Design the post that joins the two brass plates of a small dial movement, in which arbors 9.8 mm long between their shoulders must turn with 0.2 mm of end float. Taking the front plate's rear face as datum, the rear plate's front face stands 10 mm behind it; both plates are 3 mm thick and have reamed 5 mm holes for the posts, 22 mm either side of the centre, and the rear plate is only 9 mm wide round its holes. The pivots run in 1.6 mm holes in both plates, so these must stay in line, yet the rear plate must come off for assembly, and the front plate lies flat against the dial case, whose 3 mm floor is countersunk for the M3 screws that hold both; forces are about 1 N, the dial is closed, and 2,000 posts are needed a year.

Two things matter here: the distance between the plates and the alignment of their pivot holes. The body is 10 mm long between square shoulders, which gives the arbors their 0.2 mm of float. A 4.96 mm spigot at each end locates a plate in its 5 mm hole, so the plates can shift by no more than 0.04 mm against each other.

Each spigot is 2.8 mm long, 0.2 mm less than the plate. The screws therefore clamp the plate on the shoulder, and nothing stands out against the dial case. At the rear each screw needs a 7 mm washer, since its 5.5 mm head alone would overlap the 5 mm hole by only 0.25 mm all round.

The body is 8 mm bright brass bar, turned only at its ends. It gives each plate a shoulder 1.3 mm wide and stays within the rear plate's 9 mm. An M3 thread 7 mm deep enters from each end, joined by the 2.5 mm core hole, so the rear plate can be removed while the front one stays fixed. Both ends are alike, so the post cannot be fitted the wrong way round.

The model, in build123d:

```python
"""Movement pillar. Its spigots keep the pivot holes of both plates in line. The origin is level with the rear plate's front face, and z points to the front plate."""

from build123d import *

PITCH = {2: 0.4, 2.5: 0.45, 3: 0.5, 4: 0.7, 5: 0.8, 6: 1, 8: 1.25, 10: 1.5}  # ISO 261, coarse
RUN = 0.04
FLOAT = 0.2
BREAK = 0.5
MOVEMENT_T = 3
MOVEMENT_GAP = 10
SPACER_D = 8
SPACER_SPIGOT_D = 5
SPACER_TAP_L = 7
UP = (0, 0, 1)
DOWN = (0, 0, -1)
ON_BASE = (Align.CENTER, Align.CENTER, Align.MIN)


def aim(at, way):
    """A place whose z points the given way."""
    return Plane(at, z_dir=way).location


def outline(corners, plane=Plane.XY):
    """A closed sketch through (u, v) or (u, v, corner radius)."""
    with BuildSketch(plane) as sketch:
        points = [tuple(c)[:2] for c in corners]
        area = sum(a[0] * b[1] - b[0] * a[1] for a, b in zip(points, points[1:] + points[:1]))
        Polygon(*(points if area > 0 else points[::-1]), align=None)
        for u, v, *radius in corners:
            if radius and radius[0]:
                fillet(sketch.vertices().sort_by_distance((u, v, 0))[0], radius[0])
    return sketch.sketch


def turn(corners, mode=Mode.ADD):
    """Revolves a half section of (radius, z) about z."""
    revolve(outline(corners, Plane.XZ), Axis.Z, mode=mode)


def turn_steps(*steps, z=0, bore=0, edge=BREAK):
    """A turned body of (diameter, length) steps from z upward, with its outer corners chamfered."""
    corners = [(bore / 2, z)]
    for k, (d, length) in enumerate(steps):
        below, above = steps[k - 1][0] if k else bore, steps[k + 1][0] if k + 1 < len(steps) else bore
        first, last = min(edge, (d - below) / 5), min(edge, (d - above) / 5)
        corners += [(d / 2 - first, z), (d / 2, z + first)] if first > 0 else [(d / 2, z)]
        z += length
        corners += [(d / 2, z - last), (d / 2 - last, z)] if last > 0 else [(d / 2, z)]
    turn([*corners, (bore / 2, z)])


def drill(d, at, way, depth):
    """At one place, or at a list of them."""
    with Locations(*(aim(p, way) for p in (at if isinstance(at, list) else [at]))):
        Cylinder(d / 2, depth, align=ON_BASE, mode=Mode.SUBTRACT)


spigot = SPACER_SPIGOT_D - RUN, MOVEMENT_T - FLOAT
with BuildPart() as pillar:
    turn_steps(spigot, (SPACER_D, MOVEMENT_GAP), spigot, z=-spigot[1], bore=3 - PITCH[3], edge=FLOAT)
    drill(3, (0, 0, -spigot[1]), UP, SPACER_TAP_L)
    drill(3, (0, 0, MOVEMENT_GAP + spigot[1]), DOWN, SPACER_TAP_L)

result = pillar.part
```
